Paint in a spray gun must not creep back along its 3 mm needle, so a PTFE packing with a 60 degree nose is pushed forward by a 21 N spring, and this part is what the nose wedges into. Take the floor of the 9.8 mm paint chamber as datum: behind it an M8 x 0.75 thread runs 6.7 mm deep, the packing's shoulder lies at 4.7 mm, and its nose narrows from 5 mm there to 3.4 mm at 3.3 mm, with 0.4 mm of forward feed wanted for wear; on the floor lies a 1 mm PTFE ring of 8 mm bore, to be squeezed. Paint falls in through a hole in the chamber's roof, 1 to 6.5 mm ahead of the floor, the only tool access is straight from the front, and we need 8,000 a year that survive thinner.

It sits in paint, so it is 303 stainless, turned from 10 mm bar.

The end carries a 60 degree cone with a 4.54 mm mouth, 4.3 mm behind the chamber floor. That matches the packing's nose and leaves the 0.4 mm gap to its shoulder, so the spring can go on closing the lip as it wears. A 3.1 mm bore lets the needle through without touching.

The 9.7 mm head presses the PTFE ring on the floor and keeps paint out of the thread. I hold the head to 2 mm because it stands under the paint hole; about 3.5 mm of the hole's 5.5 mm length stays open in front of it. A screwdriver slot, 1.5 mm wide and 1.2 mm deep, suits access from the front. The thread has a 1.5 mm relief under the head, where the ring sits.

The model, in CadQuery:

```python
"""Packing screw. z = 0 is the underside of its head, 1 mm ahead of the chamber's floor, and z runs back towards the packing.

Sizes ending in _X are places along the needle, counted backwards; the chamber's floor is at CHAMBER_X.
"""

from math import radians, tan
import cadquery as cq

GLAND_M = (8, 0.75)
CHAMBER_D = 9.8
CHAMBER_X = 14.5
NEEDLE_FLOOR_X = 25
ROD_BORE = 3.1
PACKING_L = 0.8
CONE_D = 5
CONE_ANGLE = 60
TAKE_UP = 0.4
PACKING_ROOM = 4.5
WASHER_T = 0.5
GLAND_SEAL_T = 1
GLAND_HEAD, SLOT_W, SLOT_DEPTH = 2, 1.5, 1.2
NEEDLE_WASHER_X = NEEDLE_FLOOR_X - PACKING_ROOM - WASHER_T
GLAND_X = CHAMBER_X - GLAND_SEAL_T
GLAND_L = NEEDLE_WASHER_X - PACKING_L - TAKE_UP - GLAND_X
WEDGE = 2 * tan(radians(CONE_ANGLE / 2))  # the cone of the screw and the packing's nose: diameter per mm
CONE_MOUTH = CONE_D - TAKE_UP * WEDGE


def turned(*corners):
    """Revolves corners (diameter, z) about the Z axis."""
    points = [(d / 2, z) for d, z in corners]
    return cq.Workplane("XZ").polyline(points).close().revolve(360, (0, 0), (0, 1))


def gland(root, length):
    """A threaded nose on the shoulder z = 0, from its relief to its chamfered end."""
    d, pitch = root
    way, low, relief = length / abs(length), d - 1.3 * pitch, max(1.5 * pitch, 1.5)
    return [(low, 0), (low, way * relief), (d, way * relief), (d, length - way * 0.65 * pitch), (low, length)]


head = CHAMBER_D - 0.1
screw = turned(
    (ROD_BORE, -GLAND_HEAD), (head - 0.8, -GLAND_HEAD), (head, 0.4 - GLAND_HEAD), (head, 0), *gland(GLAND_M, GLAND_L),
    (CONE_MOUTH, GLAND_L), (ROD_BORE, GLAND_L - (CONE_MOUTH - ROD_BORE) / WEDGE),
)
screw = screw.cut(cq.Workplane("XY", origin=(0, 0, -GLAND_HEAD)).box(SLOT_W, 14, 2 * SLOT_DEPTH))

result = screw
```
